- Upright shaft that carries and turns a camera yoke, with leads passing down its middle.
- Datum: the camera's tilt axis, z = 0, z up.
- Yoke: its flat top lies at z = 62, with two M3 screws from below at 11 mm either side of the axis.
- Bearings: two 6801 (12 × 21 × 5) at z = 72 to 77 and 89 to 94, in a fixed housing that begins at z = 72.
- Toothed pulley: 12 mm bore, z = 94 to 111, held by a set screw; it also clamps the bearings' inner rings. Its 30 teeth of 2 mm pitch carry the belt, with its middle at z = 106.5.
- Leads: two, 2.5 mm each.
- Load: 0.3 kg of camera and yoke at 11 g sideways, 32 N at z = 0. Drive torque up to 1.5 N m.
- Sealed bay. 20 a year.

All its faces are round one axis, so it is turned from aluminium bar and tapped for the yoke.

From below, a 30 mm flange 6 mm thick gives the yoke a broad seat and the M3 screws full thread. It ends at z = 68, 4 mm under the fixed housing. A 14.4 mm shoulder then rises to z = 72 and stops the lower bearing on its inner ring only. Above it the shaft is 12 mm all the way to z = 113, so bearings and pulley slide on from the top and the pulley closes the stack.

The 7 mm bore takes both leads side by side with 2 mm to spare. Its upper mouth is rounded to 1 mm, since the leads would chafe on a sharp edge as the shaft turns.

The camera's load bends the shaft at the shoulder with 32 N × 72 mm / 150 mm³ = 15 MPa. At full torque the belt pulls with 1500 N mm / 9.55 mm = 157 N, 15 mm above the middle of the upper bearing, and bends the shaft there with 157 × 15 / 150 = 16 MPa. Aluminium bears both easily.

From the camera the upper bearing sees 32 × 74.5 / 17 = 140 N and the lower one 140 + 32 = 172 N. At worst the belt adds 157 × 32 / 17 = 296 N to the upper and 157 × 15 / 17 = 139 N to the lower, which makes 436 and 311 N. A 6801 bears about 900 N at rest, so there is room for the belt's pretension too.

The part in FreeCAD (millimetres):

```python
"""Pan shaft."""

import math

import FreeCAD as App
import Part
from FreeCAD import Vector

SIDES = (1, -1)  # left, right
TURRET_DECK_Z = 90
PAN_BEARING = (12, 21, 5)
HOUSING_L = 22
SHAFT_FOOT, SHAFT_FLANGE, SHAFT_BORE, YOKE_BOLT_Y = 62, 30, 7, 11

HOUSING_TOP = TURRET_DECK_Z + 4
PULLEY_HUB, PULLEY_FACE = 8, 7
SHAFT_TOP = HOUSING_TOP + PULLEY_HUB + PULLEY_FACE + 4

r, shoulder = PAN_BEARING[0] / 2, HOUSING_TOP - HOUSING_L
bore_r = SHAFT_BORE / 2
mouth = 1

# half section, revolved about z
outline = Part.makePolygon([
    Vector(bore_r, 0, SHAFT_TOP - mouth),
    Vector(bore_r, 0, SHAFT_FOOT),
    Vector(SHAFT_FLANGE / 2, 0, SHAFT_FOOT),
    Vector(SHAFT_FLANGE / 2, 0, SHAFT_FOOT + 6),
    Vector(r + 1.2, 0, SHAFT_FOOT + 6),
    Vector(r + 1.2, 0, shoulder),
    Vector(r, 0, shoulder),
    Vector(r, 0, SHAFT_TOP - 0.5),
    Vector(r - 0.5, 0, SHAFT_TOP),
    Vector(bore_r + mouth, 0, SHAFT_TOP),
])
# the mouth is rounded for the leads
k = mouth * (1 - math.sqrt(0.5))
rounding = Part.Arc(
    Vector(bore_r + mouth, 0, SHAFT_TOP),
    Vector(bore_r + k, 0, SHAFT_TOP - k),
    Vector(bore_r, 0, SHAFT_TOP - mouth),
).toShape()
half = Part.Face(Part.Wire(outline.Edges + [rounding]))
shaft = half.revolve(Vector(0, 0, 0), Vector(0, 0, 1), 360)

for side in SIDES:
    shaft = shaft.cut(Part.makeCylinder(3 / 2, 6, Vector(0, side * YOKE_BOLT_Y, SHAFT_FOOT)))

result = shaft
Part.show(result)
```
